An electric hand needs an outer skin that looks like a left hand and keeps dirt out. From the wrist's centre, x runs to the fingertips, y to the little finger, z to the back of the hand. At the cuff a fixed spigot, 54 mm across, reaches from x -1 to 4; the hand turns on it, so the skin must slip there. With the hand partly open, the mechanism's tips lie at (154, -22, -14) for the index finger, (157, -2, -20) for the middle finger and (132, -14, -53) for the thumb. From there the fingers close by 16 degrees and open by 36 about x 87, z 17, and the thumb does about the same about x 74, z -16. Ring and little finger hold only a wire. A soft filler will be shaped to the inside of this part. The palm may be 85 mm wide. Twenty a year, used indoors.

The skin must follow 52 degrees of finger travel without loading the motor much, so it is thin and stretchy: silicone, an even 1.2 mm thick and pigmented right through, so that scratches do not show.

It is shaped with the digits partly open. Being slack there, it stretches over 36 degrees one way and 16 the other, never over the whole travel at once. Each digit is a smooth tube round its tip, and the webs between them are rounded. The palm is about 75 mm wide.

The cuff starts at x -0.6 and laps 4.6 mm over the spigot. At its edge it measures 54.4 mm inside, 0.2 mm clear all round. Toward the spigot's front end it narrows and presses on it above and below, by up to about 0.5 mm, so how easily it slips is to be tested. This lap keeps out dirt but not water.

Twenty a year do not pay for a metal tool. The glove is pressed in a printed mould round a core, then rolled off the core, which silicone's stretch allows in spite of the narrower wrist.

CAD program (build123d, mm):

```python
"""Glove."""

import functools
import math
from itertools import pairwise
from build123d import *

def polar(radius, degrees, about=(0, 0)):
    return about[0] + radius * math.cos(math.radians(degrees)), about[1] + radius * math.sin(math.radians(degrees))


GLOVE_T = 1.2
CUFF_X = -0.8
WRIST_ROWS = [(-7, -29.4, 29.4, -29.4, 29.4, 2), (CUFF_X, -28.4, 28.4, -28.4, 28.4, 2), (12, -30, 30.4, -26.5, 26.6, 2.15), (25, -30.2, 30.7, -23.8, 24.8, 2.6), (41, -30.4, 31, -23.9, 25, 2.6)]
PALM_ROWS = [
    [(56, -25, 19), (56, -14, 25), (56, 1, 26.5), (56, 15, 24), (56, 26, 17), (56, 32, 6), (56, 32, -5), (56, 27, -15), (56, 16, -22), (56, 4, -25), (56, -10, -26.5), (56, -24, -23), (55, -31, -8), (56, -31, 8)],
    [(72, -27, 21), (72, -14, 28.2), (72, 3, 28.2), (72, 18, 23.5), (72, 30, 16), (72, 36, 5), (72, 36, -6), (72, 30, -15), (72, 19, -21), (72, 8, -25), (70, -6, -30), (69, -24, -29), (67, -33, -11), (70, -33, 8)],
    [(85, -28, 24), (85, -13, 33), (87, 5, 31.3), (87, 21, 23), (87, 33, 15), (87, 39, 4), (87, 39, -5), (87, 33, -12), (87, 21, -15), (87, 10, -17), (87, 0, -22), None, (80, -33, -9), (82, -33, 9)],
    [(95, -28, 26), (97, -13, 33.5), (100, 6, 31), (100, 23, 22), (100, 35, 14), (100, 41, 5), (100, 41, -3), (101, 35, -8), (102, 22, -8), (102, 9, -7), (100, -5, -8), (97, -18, -6), (91, -30, -4), (93, -31, 12)],
    [(104, -27, 27), (107, -12, 30), (112, 7.5, 25), (113, 25, 15), (110, 37, 10), (110, 41, 4), (110, 41, -2), (111, 36, -6), (113, 25, -3), (112, 8, 2), (107, -11, 8), (102, -24, 9), (101, -30, 14), (103, -31, 21)],
]
WEBS = [[(113, -12, 24), (113, -12, 14)], [(118, 7.5, 17), (118, 7.5, 8)], [(118, 25, 9), (118, 25, 2)]]
DIGITS = {
    "index": [(116, -22, 18, 8.8, 8.2), (124, -22, 15.5, 8.6, 7.4), (131, -22, 13, 8.8, 7.6), (138, -22, 6, 8.2, 6.9), (145.5, -22, -1, 8, 7.3), (150, -22, -9, 7.8, 7.1), (154.5, -22, -14, 6.2, 5.6), (157, -22, -17, 3.4, 3.2)],
    "middle": [(122, -2, 15.5, 8.8, 9.4), (129, -2, 13, 8.8, 8.6), (136, -2, 10.5, 9, 9), (143, -2, 3, 8.4, 8), (150, -2, -5, 8.2, 8), (154, -2, -14, 8, 7.7), (157.5, -2, -19.5, 6.2, 6), (160, -2, -22.5, 3.4, 3.2)],
    "ring": [(124, 16.5, 7.5, 8, 8.8), (130, 16.5, 6, 8, 8), (136, 16.5, 3.5, 8.2, 8.2), (143, 16.5, -2, 7.6, 7.5), (149, 16, -7.5, 7.5, 7.4), (154, 16, -12.5, 7.2, 7), (158, 15.5, -16, 5.7, 5.5), (160, 15.5, -18, 3.4, 3.2)],
    "little": [(122, 33.5, 0.5, 7.4, 7.5), (128, 33.5, -0.5, 7.3, 7), (134, 33.5, -3, 7.4, 7.2), (140, 33, -6, 7, 6.6), (145, 32.5, -9, 6.9, 6.8), (150, 32, -12.5, 6.7, 6.5), (154, 31.5, -15, 5.4, 5.2), (156, 31.5, -16.5, 3.4, 3.2)],
    "thumb": [(90, -18, -26.5, 13, 11.3), (99, -18, -32.5, 11.5, 9.2), (107, -17.5, -37.5, 10.3, 8.9), (114, -17, -41.5, 10.5, 8.9), (121, -16, -46, 10, 9), (127, -15, -49.5, 9.5, 8.9), (132, -14, -53, 7.3, 7), (134.5, -14, -55, 3.6, 3.6)],
}


def mix(*terms):
    """The weighted mean of points, given as (weight, point)."""
    total = sum(w for w, _ in terms)
    return tuple(sum(w * p[i] for w, p in terms) / total for i in range(3))


@functools.cache
def hand_cage():
    """Points on the glove's outside, the four-sided panels between them, and the row behind the cuff."""
    points, panels = [], []

    def ring(places):
        numbers = iter(range(len(points), len(points) + len(places)))
        points.extend(p for p in places if p)
        return [next(numbers) if p else None for p in places]

    def bridge(a, b):
        panels.extend(q for k in range(len(a)) if None not in (q := (a[k - 1], b[k - 1], b[k], a[k])))

    def oval(x, y0, y1, z0, z1, fullness):
        full = lambda v: math.copysign(abs(v) ** (2 / fullness), v)
        return [(x, (y0 + y1 + (y1 - y0) * full(c)) / 2, (z0 + z1 + (z1 - z0) * full(s)) / 2) for c, s in (polar(1, 90 + (2 - k) * 360 / 14) for k in range(14))]

    rows = [ring(oval(*r)) for r in WRIST_ROWS] + [ring(r) for r in PALM_ROWS]
    for a, b in pairwise(rows):
        bridge(a, b)
    rear, side, web, last = rows[-4:]
    walls = [(last[13], last[12]), *(ring(w) for w in WEBS), (last[5], last[6])]
    roots = [[last[k], last[k + 1], *walls[k + 1], last[10 - k], last[11 - k], *walls[k][::-1]] for k in range(4)]
    roots.append([web[11], web[10], side[10], rear[10], rear[11], rear[12], side[12], web[12]])
    for (name, sections), loop in zip(DIGITS.items(), roots):
        centres = [Vector(s[:3]) for s in sections]
        turns = [polar(1, (90 if name == "thumb" else 112.5) - 45 * k) for k in range(8)]
        for k, (*_, wide, high) in enumerate(sections):
            along = (centres[min(k + 1, len(centres) - 1)] - centres[max(k - 1, 0)]).normalized()
            up = along.cross(Vector(0, 1, 0)).normalized()
            following = ring([tuple(centres[k] + Vector(0, wide * c, 0) + up * (high * s)) for c, s in turns])
            bridge(loop, following)
            loop = following
        tip = ring([tuple(centres[-1] + along * (high / 4))])[0]
        panels.extend((loop[k - 1], tip, loop[k + 1], loop[k]) for k in range(0, 8, 2))
    return points, panels, set(rows[0])


@functools.cache
def hand_skin(depth):
    """The smooth skin that lies depth under the glove's outside, open at the cuff: one bicubic patch to a panel."""
    points, panels, behind = hand_cage()
    corners = {v: [q[k:] + q[:k] for q in panels for k in range(4) if q[k] == v] for v in range(len(points)) if v not in behind}

    def inner(cage, c):
        return mix((len(corners[c[0]]), cage[c[0]]), (2, cage[c[1]]), (1, cage[c[2]]), (2, cage[c[3]]))

    def corner(cage, v):
        return mix(*((1, inner(cage, c)) for c in corners[v]))

    def edge(cage, v, w):
        return mix(*((1, inner(cage, c)) for c in corners[v] if w in (c[1], c[3])))

    def through(targets):
        cage = list(targets)
        for _ in range(12):
            cage = [mix((1, p), (1, targets[v]), (-1, corner(cage, v))) if v in corners else p for v, p in enumerate(cage)]
        return cage

    def inward(cage, v):
        if points[v][0] <= WRIST_ROWS[-2][0]:
            return -Vector(0, *points[v][1:]).normalized()
        here = Vector(corner(cage, v))
        return sum(((Vector(edge(cage, v, c[3])) - here).cross(Vector(edge(cage, v, c[1])) - here) for c in corners[v]), Vector()).normalized()

    outside = through(points)
    cage = through([tuple(Vector(p) + inward(outside, v) * depth) for v, p in enumerate(points)])
    faces = []
    for a, b, c, d in (q for q in panels if not behind & set(q)):
        at = [inner(cage, q) for q in ((a, b, c, d), (b, c, d, a), (c, d, a, b), (d, a, b, c))]
        faces.append(Face.make_bezier_surface([
            [corner(cage, a), edge(cage, a, d), edge(cage, d, a), corner(cage, d)], [edge(cage, a, b), at[0], at[3], edge(cage, d, c)],
            [edge(cage, b, a), at[1], at[2], edge(cage, c, d)], [corner(cage, b), edge(cage, b, c), edge(cage, c, b), corner(cage, c)]]))
    return faces


@functools.cache
def skin_from(depth, x):
    """The faces of that skin forward of x, and its rim there."""
    plane, faces = Plane.YZ.offset(x), []
    for face in hand_skin(depth):
        xs = [v.X for v in face.vertices()]
        if max(xs) > x:
            faces.append(face if min(xs) > x else face.split(plane, Keep.TOP))
    return faces, Wire([e for f in faces if f.center().X < x + 20 for e in f.edges() if all(abs(v.X - x) < 1e-3 for v in e.vertices())])


GLOVE_X = CUFF_X + 0.2

(outside, rim), (inside, mouth) = (skin_from(depth, GLOVE_X) for depth in (0, GLOVE_T))
with BuildPart() as glove:
    add(Solid(Shell([*outside, Face(rim, [mouth]), *inside])), clean=False)

result = glove.part
```
